- A folding mast must stay upright until its heavy carriage is right down. This part holds the mast's stand to the deck until then, with no spring and no hand.
- Datum: its pivot, a 12 mm shoulder screw with a 10 mm long shoulder, on the stand; x ahead, z up, in mm.
- Keeper on the deck: a plate whose underside is at z = -101 and whose front end is at x = 15.
- Carriage: an edge 8 mm thick comes straight down in the part's plane, to z = 35 at its lowest limit and 30 on its buffers. The part must be free at 35 and shut until the last 15 mm.
- The stand's cross tube lies below and behind, with its top at z = -14.7 and its front at x = -1.5.
- Load: 250 N pulled at the mast's handle, 1,260 mm up, gives 1.9 kN at the keeper.
- Rain and mud. 60 a year.

Gravity has to do the closing, so the hook hangs ahead of the pivot and its weight swings it under the keeper. The keeper also presses on the nose ahead of the pivot, so load draws it shut too.

The nose reaches 14 mm under the keeper with 2 mm of play. A tail rises behind the pivot to z = 47. The carriage meets it 12 mm before its lowest limit and turns the part about 15°. That carries the nose some 27 mm forward, well clear of the keeper's end. A heel stops the swing on the cross tube at 30°.

It is one flat piece of 9.53 mm S235, cut by laser, tumbled and painted. It turns freely on the 10 mm shoulder, in a 12.3 mm hole. The hook's shank is 25 mm wide. With 1.9 kN at the nose's tip it sees about 60 MPa, bending included. The neck slants forward from the pivot to clear the cross tube.

The model, in CadQuery:

```python
"""Mast catch. Origin: its pivot, on one face of the plate. It is drawn lying flat: y here is the brief's z, and the thickness runs along z. Its weight and its nose lie ahead of the pivot, so both weight and load draw it shut."""

import cadquery as cq

T23 = 2.28
T95 = 9.53
DECK_Z = 380
TUBE = 38.1
DECK_TUBE_Z = DECK_Z - T23 - TUBE / 2
CATCH_Z = 455
CATCH_BOSS = 13
CATCH_SHOULDER = (12, 10)
CATCH_TAIL, CATCH_HEEL, CATCH_ROUND = (-40, 41), (-26, 5), 6  # centres of its rounded corners, from its pivot
CATCH_THROAT = 15
CATCH_BITE = 14
CATCH_PLAY = 2

nose, tip, back = DECK_TUBE_Z - T95 / 2 - CATCH_PLAY - CATCH_Z, CATCH_THROAT - CATCH_BITE, CATCH_THROAT + 25

tail = (
    cq.Workplane("XY")
    .polyline([(0, 0), CATCH_TAIL, CATCH_HEEL])
    .close()
    .offset2D(CATCH_ROUND)
    .extrude(T95)
)
boss = cq.Workplane("XY").circle(CATCH_BOSS).extrude(T95)
arm = (
    cq.Workplane("XY")
    .polyline([
        (-2, 0), (CATCH_THROAT, -60), (CATCH_THROAT, nose), (tip, nose), (tip, nose - 4),
        (CATCH_THROAT, nose - 24), (back, nose - 24), (back, -60), (11, 4),
    ])
    .close()
    .extrude(T95)
    .edges("|Z")
    .filter(lambda e: e.Center().y < -50)
    .fillet(1.5)
)
pivot_hole = cq.Workplane("XY").circle(CATCH_SHOULDER[0] / 2 + 0.15).extrude(T95)

result = tail.union(boss).union(arm).cut(pivot_hole)
```
